An RJ45 plug is locked in its jack, and freed by thumb, with this part. Datum: plug tip y 0, roof z 9.3; mm.

- Catch: 6.1 wide, rear edge y 6.87–7.12. It must swing up past jack ledges at y 7.1. The jack's slots are 6.3 wide for the catch and 4.06 behind it.
- It holds 50 N, pushed forward by the ledges. Travel 1.0–1.6, thumb force at most 20 N.
- Metal bridge on the roof: rear face y 2.8, top z 10.6, notch 3.25 wide back from y 0.1. Inside is a T-slot 4.9 wide, front y -0.5, top z 10.0, floor z 9.3. Once the latch is in, pegs block the slot behind y 0.95.
- Roof's dovetail slot: y 34.5 to its open end at 38.5; 2.4 wide on top, 3.5 below, 0.65 deep.
- Room: up to z 16. The plug gets pulled back past other cables, so nothing may snag.
- 300,000 a year, -10 to 60 °C.

Thumb travel has to come from the part's own spring, so it is PA6, injection moulded. A free tail would snag on cables, so this is an arch held at both ends: a T-head rocks in the bridge, and a dovetail runner lets the tail slide but not lift.

The pivot is at y 0.6, z 9.6. Pressed 11.2°, the catch meets the roof and its upper edge has dropped 1.23. The catch's rear face is at y 6.92 and its top leans forward 0.25, so that edge swings to y 7.00; with 0.05 of play it reaches 7.05 at most, and clears the 7.1 ledges by 0.05. A rear face at y 6.99, near the middle of its range, would let the edge reach 7.12: it would overlap the ledges by 0.02, and the catch might hang below them instead of locking. At 6.92 the face stays within 6.87–7.12, play included.

Under 50 N the leaf bears forward on the metal bridge. Where the ramp starts it is 0.8 thick: with the load 0.4 above its middle, 50/(6.1 × 0.8) + 6 × 50 × 0.4/(6.1 × 0.8²) = 41 MPa.

The arch's neck is 3.25 wide to pass the jack's slot, then flares to a 10 wide thumb pad. The gate sits there, far from the strained neck.

The part in CadQuery (millimetres):

```python
"""Latch."""

import cadquery as cq

LATCH_W, NECK_W = 6.1, 3.25
SHOULDER_BACK, BRIDGE_AHEAD = 5.82, 2.3  # from the roof's front faces beside the bridge, which meet the jack's stop
TOP = 9.3
WALL = 0.7
PLAY = 0.1
SNUG = 0.05
ROOF_Y = 1.1
BRIDGE_Y0, BRIDGE_Y1, BRIDGE_Z, BAR_Y = ROOF_Y - BRIDGE_AHEAD, 2.8, 10.6, 0.1
THIN_Z = 8.65
TEE_X = 2.45
TEE_Y = BRIDGE_Y0 + WALL
GUIDE_X = 1.2
LEAF_T, RAMP_L, RAMP_Z = 0.7, 1.6, 11.1
SHOULDER_Y, SHOULDER_Z = ROOF_Y + SHOULDER_BACK, 11.9
FLARE_Y0, FLARE_Y1, FLARE_R, PAD_W, TAIL_Y = 13.3, 18.9, 3.5, 10.0, 38.4
ARCH = [(12.7, 13.4, 1.35), (17.7, 14.2, 1.4), (22.2, 14.35, 1.45), (27.2, 13.2, 1.3), (31.2, 11.6, 1.15), (35.7, 10.45, 1.05), (TAIL_Y, 10.45, 1.05)]  # y, top, thickness
HEAD_Y, PIVOT_Y, HEAD_T = TEE_Y + PLAY, 0.6, 0.6  # the T-head's front, its round heel and its thickness
RUNNER_YS, RUNNER_TOE = (35.4, 36.8), 0.4  # dovetail under the tail
RAKE = 0.25  # the shoulders lean forward, so that they clear the jack's ledges as they swing up


def flanks(corners, x):
    """A side outline (y, z), extruded out to x on both sides."""
    return cq.Workplane("YZ").polyline(corners).close().extrude(x, both=True)


def symmetric(half):
    return half + [(-u, v) for u, v in reversed(half)]


leaf_y, ramp_y, under = BRIDGE_Y1 + SNUG, SHOULDER_Y - RAMP_L, BRIDGE_Z - LEAF_T
neck_x, heel = NECK_W / 2, (SHOULDER_Y, SHOULDER_Z - ARCH[0][2])

# Arch: neck, thumb pad and tail
crest = (ramp_y + RAMP_L / 2, SHOULDER_Z)
upper = [(y, z) for y, z, t in ARCH]
lower = [(y, z - t) for y, z, t in ARCH]
arch = (
    cq.Workplane("YZ")
    .moveTo(*crest)
    .spline(upper, includeCurrent=True)
    .threePointArc((TAIL_Y + 0.5, (upper[-1][1] + lower[-1][1]) / 2), lower[-1])
    .spline(lower[-2::-1] + [heel], includeCurrent=True)
    .lineTo(ramp_y, RAMP_Z)
    .close()
    .extrude(PAD_W, both=True)
)
plan = (
    cq.Workplane("XY")
    .polyline(symmetric([(neck_x, 0), (neck_x, FLARE_Y0), (PAD_W / 2, FLARE_Y1), (PAD_W / 2, TAIL_Y + 1)]))
    .close()
    .extrude(2 * TOP)
    .edges("|Z")
    .edges(cq.selectors.BoxSelector((-PAD_W, FLARE_Y0 - 1, -1), (PAD_W, FLARE_Y1 + 1, 2 * TOP + 1)))
    .fillet(FLARE_R)
)

# Leaf with its ramp and shoulders, and the tongue in the bridge's notch
edge_y = SHOULDER_Y - RAKE
leaf = flanks([(leaf_y, under), heel, (SHOULDER_Y, RAMP_Z), (edge_y, SHOULDER_Z), (edge_y - 0.2, SHOULDER_Z), (ramp_y, RAMP_Z), (leaf_y, BRIDGE_Z)], LATCH_W / 2)
tongue = flanks([(BAR_Y + SNUG, TOP), (PIVOT_Y, TOP), (PIVOT_Y + 2 * HEAD_T, under), (leaf_y, under), (leaf_y, BRIDGE_Z), (BAR_Y + SNUG, BRIDGE_Z)], neck_x - PLAY)

# T-head: it rocks on its round heel, under the bridge's bar and ledges and in front of the plug body's pegs
heel_r, head_z = HEAD_T / 2 - SNUG, TOP + HEAD_T
head = (
    flanks([(HEAD_Y, TOP), (PIVOT_Y + HEAD_T / 2, TOP), (PIVOT_Y + HEAD_T / 2, head_z), (BAR_Y + SNUG, head_z), (HEAD_Y, head_z - 2 * PLAY)], TEE_X - PLAY)
    .edges("|X")
    .edges(">Y")
    .fillet(heel_r)
)

# The runner lets the tail slide in the roof's slot, but not lift
stem_x, toe_z = GUIDE_X - PLAY, THIN_Z + PLAY
runner = (
    cq.Workplane("XZ", origin=(0, RUNNER_YS[0], 0))
    .polyline(symmetric([(stem_x + RUNNER_TOE, THIN_Z), (stem_x + RUNNER_TOE, toe_z), (stem_x, toe_z + RUNNER_TOE), (stem_x, head_z)]))
    .close()
    .extrude(RUNNER_YS[0] - RUNNER_YS[1])
)

result = arch.intersect(plan).union(leaf).union(tongue).union(head).union(runner)
```
